This is the sole of a small walking robot, which at times stands on one foot. The datum is the point where the two ankle axes cross when seen from above.

- Weight on one foot: 19 N. While walking it may lie up to 18 mm to either side of the datum.
- Above the sole lies an aluminium ankle bracket with a 3 mm base. The base runs from 10 mm inward to 30.5 outward, and from 15.75 forward to 24.25 back.
- The base has M2.5 threads 1.75 mm inward and 22.25 outward, at 5.5 forward and 12.5 back.
- The other ankle is 95 mm away, and the feet must pass each other. Keep within 40 mm sideways and 50 fore and aft.
- The underside must be flat, for dry, level indoor floors.
- Two a year, and one piece should fit both feet.

A flat sole with four screws is a plain plate, routed from 2.5 mm phenolic laminate.

It is 58 mm wide, centred under the ankle. With the weight 18 mm to one side, 11 mm of sole still lies beyond it. It is 82 mm long, from 37.5 mm in front of the ankle to 44.5 behind.

The longest overhang past the bracket is at the front, 21.75 mm. With all 19 N on that edge, the plate bends by 0.4 N m over the bracket's 40.5 mm width. That is about 10 MPa and a give of 0.2 mm, so the sole stays flat enough to stand on.

The screws are countersunk from below, so no head touches the floor. The sinks are 1.35 mm deep and leave 1.15 mm of laminate under them. The holes lie off-centre to one side only, so the plate turned half round fits the other foot.

The part in CadQuery (millimetres):

```python
"""Foot. Floor side up, x outward; the origin is the plate's middle, 3.5 mm behind the datum. Turned half round, it is the other foot."""

import cadquery as cq

SOLE = 2.5
M25_CLEAR = 2.9
M25_SINK = 5.6
CORNER = 1
SERVO_L = 40.5
SERVO_NOSE = 10  # from the datum to the inner end of the ankle servo, and of the bracket under it
SERVO_MID = SERVO_L / 2 - SERVO_NOSE
FOOT_W = 58
FOOT_L = 82
FOOT_SCREWS = (24, 18)
FOOT_HOLES = [(SERVO_MID + x * FOOT_SCREWS[0] / 2, y * FOOT_SCREWS[1] / 2) for x in (-1, 1) for y in (-1, 1)]

result = (
    cq.Workplane("XY")
    .box(FOOT_W, FOOT_L, SOLE, centered=(True, True, False))
    .edges("|Z")
    .fillet(CORNER)
    .faces(">Z")
    .workplane(origin=(0, 0, SOLE))
    .pushPoints(FOOT_HOLES)
    .cskHole(M25_CLEAR, M25_SINK, 90)
)
```
